A robot's head lamp is fitted from inside its sheet-metal cabinet, with its nose through a 45.5 mm hole. The lamp's flange is 66 mm across and the nose 44.8 mm. Three M3 screws on a 56 mm circle, one at the top, draw the flange toward the sheet. They go in from inside, through 3.4 mm holes in flange and sheet, into blind threads in an aluminium bezel outside. Something has to keep rain out of both the big hole and the screw holes, from -10 to +40 °C and in sunlight, without letting the lamp's aim drift. The yearly need is 20.

The lamp's aim hangs on this joint, so I want a seal that settles little: solid EPDM, not foam. It also stands sun and frost. It is 1.5 mm thick, and in 50 Shore A three stainless M3 screws at 1 N m, about 5 kN together, squeeze it by some 11%, to about 1.34. A squeeze of 20% would take about 9 kN, more than they can bear, as so wide and thin a band can hardly bulge. The 5 kN still puts 2.9 MPa on the ring's 1730 mm², which is ample against rain, so the screws are tightened to the torque and not to a thickness.

It is laser-cut from flat sheet. The outside matches the flange at 66 mm, and the 46 mm bore leaves 0.6 round the nose, so the ring doesn't ride up when the lamp is pushed in. That gives a band 10 mm wide. The 3.4 mm screw holes fall on its middle, with 3.3 mm of rubber on each side, so one ring seals the nose and keeps water in a screw hole from spreading sideways. It doesn't surely close the way along the thread: the holes leave 0.2 mm round each screw, and rain could follow it through the flange to the head, inside the cabinet. So when the lamp is fitted and its screws are tight, each head gets a bead of silicone sealant all round it, down onto the flange. Under the head, wet sealant would grease the screw and upset the torque. The silicone is a neutral-cure one, which gives off no acid beside the aluminium, and it is cut away and renewed whenever the lamp comes out.

The model, in build123d:

```python
"""Lamp gasket."""

import math
from build123d import *

CLEAR = {3: 3.4, 4: 4.5, 5: 5.5, 6: 6.6, 8: 9}
RUBBER_T = 1.5
LAMP_BOSS_D = 66
LAMP_NOSE = 45
LAMP_PCD = 56


def ring_of(d, count=3, start=90):
    return [(d / 2 * math.cos(math.radians(start + k * 360 / count)), d / 2 * math.sin(math.radians(start + k * 360 / count))) for k in range(count)]


d = LAMP_BOSS_D
bore = LAMP_NOSE + 1
pcd = LAMP_PCD
screw = 3

with BuildPart() as gasket:
    with BuildSketch():
        Circle(d / 2)
        Circle(bore / 2, mode=Mode.SUBTRACT)
        with Locations(*ring_of(pcd)):
            Circle(CLEAR[screw] / 2, mode=Mode.SUBTRACT)  # a bead of silicone round each screw's head closes the way through
    extrude(amount=RUBBER_T)

result = gasket.part
```
